- The last stop of a robot's waist, if the control fails: it hangs from the turning frame and meets a fixed lug.
- Heights are from the machine base's underside. The frame has a 36 mm H7 bore, 305 mm from the waist axis, open below at 365 and ending at 425. An M12 screw comes down into it from above.
- The lug's top is at 258, rounded by 8 mm. Its flanks lean outward by 1.5° toward the bottom.
- At that radius the base's deck lies at 157, and beside the lug the base's connection box rises to 194. Both must be cleared.
- Load: the waist drive pushes with 2.9 kN m rated and 7.8 kN m at peak. A peak hit may bend the part, if it's easily replaced.
- Needed: 1,000 a year.

A plain round pin does this: 36 mm across, 200 long, 60 of it in the frame. It ends at 225, which gives 25 mm of overlap with the lug's flank below its rounding and clears the deck by 68 and the box by 31.

The leaning flank touches the pin near its lower end, so the lever to the frame is 140 mm. At rated torque the force is 2,900 / 0.305 = 9.5 kN, and bending comes to about 290 MPa, which 42CrMo4 takes. At peak it's 25.6 kN and 780 MPa. At this thickness the quenched and tempered steel may yield from 750 MPa, so the pin may bend, which the brief allows only if it's easily replaced. A moving arm adds its own energy, and that case has to be tested.

The pin is turned from bar between chuck and tailstock, 0.03 mm under the bore, with a small lead-in at both ends. The M12 thread in its top is 26 mm deep. One screw frees it, and it comes out with the robot on its base, once the frame is turned so that the pin is clear of the box: it must drop 60 mm to leave the bore, and has 68 above the deck. That sets its lower end. A pin that reaches down to 208 overlaps the flank by 42, but the deck stops it after 51, with 9 mm still in the bore.

The model, in build123d:

```python
"""Stop pin."""

import math
from collections import namedtuple
from build123d import *

LEAD_IN = 0.6
SLIP = 0.03
PITCH = {3: 0.5, 4: 0.7, 5: 0.8, 6: 1, 8: 1.25, 10: 1.5, 12: 1.75, 14: 2, 16: 2, 24: 3}
TAP_DRILL = {3: 2.5, 4: 3.3, 5: 4.2, 6: 5, 8: 6.8, 10: 8.5, 12: 10.2, 16: 14, 24: 21}
UP = (0, 0, 1)
SEAT_LEAD = 1.5  # the chamfer of a bearing seat; this pin has none
STOP_PIN_D = 36
STOP_PIN_Z = (225, 425)  # the lower end is 68 above the deck, so that the pin can drop the 60 out of its bore


def turned(profile):
    """A solid of revolution about Z, from (diameter, z) corners."""
    with BuildPart() as piece:
        with BuildSketch(Plane.XZ):
            Polygon(*[(d / 2, z) for d, z in profile], align=None)
        revolve(axis=Axis.Z)
    return piece.part


def tube(d, z0, z1, bore=0):
    return turned([(bore, z0), (d, z0), (d, z1), (bore, z1)])


Cut = namedtuple("Cut", "kind name at out d depth rough fine", defaults=(0, 0))


def drilled_depth(cut):
    """How deep a drill's full diameter goes."""
    return cut.depth + (3 * PITCH[cut.d] if cut.kind == "tap" else 0.5 if cut.kind == "ream" else 0)


def drill_size(cut):
    if cut.kind == "tap":
        return round(cut.d - cut.fine + 0.01, 1) if cut.fine else TAP_DRILL[cut.d]
    return cut.d - (0.2 if cut.d < 13 else 0.5) if cut.kind == "ream" else cut.d


def lead_in_of(cut):
    return SEAT_LEAD if cut.name == "bearing seat" else LEAD_IN


def cutters(cuts):
    """The metal that machined features take away."""
    shapes = []
    for cut in cuts:
        d, deep, drill = cut.d, drilled_depth(cut), drill_size(cut)
        mouth = [(d + 2 * lead_in_of(cut), 0), (d, -lead_in_of(cut))] if cut.kind in ("seat", "ream") else [(d, 0)]
        if cut.kind == "face":
            shape = tube(d, 0, cut.depth)
        elif cut.kind in ("seat", "pocket"):
            shape = turned([(0, 0), *mouth, (d, -deep), (0, -deep)])
        else:
            step = [(d, -cut.depth), (drill, -cut.depth)] if drill < d else []
            shape = turned([(0, 0), *mouth, *step, (drill, -deep), (0, -deep - 0.3 * drill)])
        shapes.append(Plane(cut.at, z_dir=cut.out) * shape)
    return shapes


Turning = namedtuple("Turning", "outside front back cuts threads grooves", defaults=((), (), (), (), ()))


def shaft(*steps):
    """The outline of steps (diameter, from, to) that grow from the first end on, each with its lead-in."""
    points = []
    for d, a, b in steps:
        points += [(d - 2 * LEAD_IN, a), (d, a + math.copysign(LEAD_IN, b - a)), (d, b)]
    d, a, b = steps[-1]
    return points[:-1] + [(d, b - math.copysign(LEAD_IN, b - a)), (d - 2 * LEAD_IN, b)]


STOP_PIN = Turning(shaft((STOP_PIN_D - SLIP, STOP_PIN_Z[1], STOP_PIN_Z[0])), cuts=[Cut("tap", "screw", (0, 0, STOP_PIN_Z[1]), UP, 12, 26)])
spec = STOP_PIN

on_axis = lambda points: turned([(0, points[0][1]), *points, (0, points[-1][1])])
with BuildPart() as piece:
    add(on_axis(spec.outside))
    if hollows := [on_axis(points) for points in (spec.front, spec.back) if points] + cutters(spec.cuts):
        add(hollows, mode=Mode.SUBTRACT)
    for d, a, b in spec.grooves:
        add(tube(2 * d, a, b, d), mode=Mode.SUBTRACT)

result = piece.part
```
